Two rocking wheel arms on a mower must move in opposite senses, so that the body keeps their mean angle; a beam across the rear links them. It swings about 6° each way on a 10 mm pin at its middle. At each end a vertical link hangs on a ball joint, 12 mm wide with an 8 mm bore, whose centre lies 359 mm from the pin; a coned spacer, clamped by the joint's screw, keeps ball and beam 8 mm apart so that the link can tilt. When someone presses on the end of the machine, both links push the same way with 300 N each. It works in spray and grass clippings, and 50 a year are needed.

Both links push the same way, so the beam bends most at its pin: 300 N × 359 mm = 108 N m. I use flat 6061-T6 bar, 30 mm high and 15 mm thick, standing on edge. With the 12 mm bore taken out, the modulus is 15 × (30³ − 12³)/12/15 = 2,106 mm³ and the stress 51 MPa, against a yield of about 240.

The length follows from the joints: 2 × (359 − 6 − 8) = 690 mm. Each end is tapped M8, 18 mm deep, along the bar, so the joint's screw goes straight in and no fork or welded lug is needed.

The bore takes a plain bush round the 10 mm pin, and the 15 mm thickness gives that bush its length. Sawing, one bore and two threads make the whole piece.

The part in build123d (millimetres):

```python
"""Differential bar. x runs along it, y is up on the mower and z lies along the pin; the origin is the middle of the bore."""

from build123d import *

PITCH = {3: 0.5, 4: 0.7, 5: 0.8, 6: 1, 8: 1.25, 10: 1.5}
ROCKER_T, ROCKER_GAP, ROCKER_OUT = 5, 28, 378  # plates; outer face from the middle of the robot
GAP_OUT = ROCKER_OUT - ROCKER_T
GAP_MID = GAP_OUT - ROCKER_GAP / 2
BALL_W = 12
SPACER_L = 8
DIFF_T = 15
DIFF_H = 30
DIFF_L = 2 * (GAP_MID - BALL_W / 2 - SPACER_L)
DIFF_TAP = 18
SMALL_BUSH_D = 12
X = Vector(1, 0, 0)
BOTH = (1, -1)


def at(point, z, x=None):
    """A place whose z and x point as given."""
    return Plane(origin=Vector(point), z_dir=Vector(z), x_dir=x and Vector(x)).location


def section(points):
    """Half the section of a round piece, (r, z), ready to revolve."""
    with BuildSketch() as half:
        Polygon(*points, align=None)
    return Plane.XZ * half.sketch


def tap_drill_depth(d, depth):
    return depth + 4 * PITCH[d]


def tapped(d, depth):
    """The room of a blind tapped hole that goes down from z = 0: thread, core hole and drill point."""
    core, deep = round(d - PITCH[d] + 0.01, 1) / 2, tap_drill_depth(d, depth)
    with BuildPart() as hole:
        revolve(section([(0, 0), (d / 2, 0), (d / 2, -depth), (core, -depth), (core, -deep), (0, -deep - 0.6 * core)]), Axis.Z)
    return hole.part


with BuildPart() as part:
    Box(DIFF_L, DIFF_H, DIFF_T)
    Hole(SMALL_BUSH_D / 2)
    with Locations(*[at(X * s * DIFF_L / 2, X * s) for s in BOTH]):
        add(tapped(8, DIFF_TAP), mode=Mode.SUBTRACT)

result = part.part
```
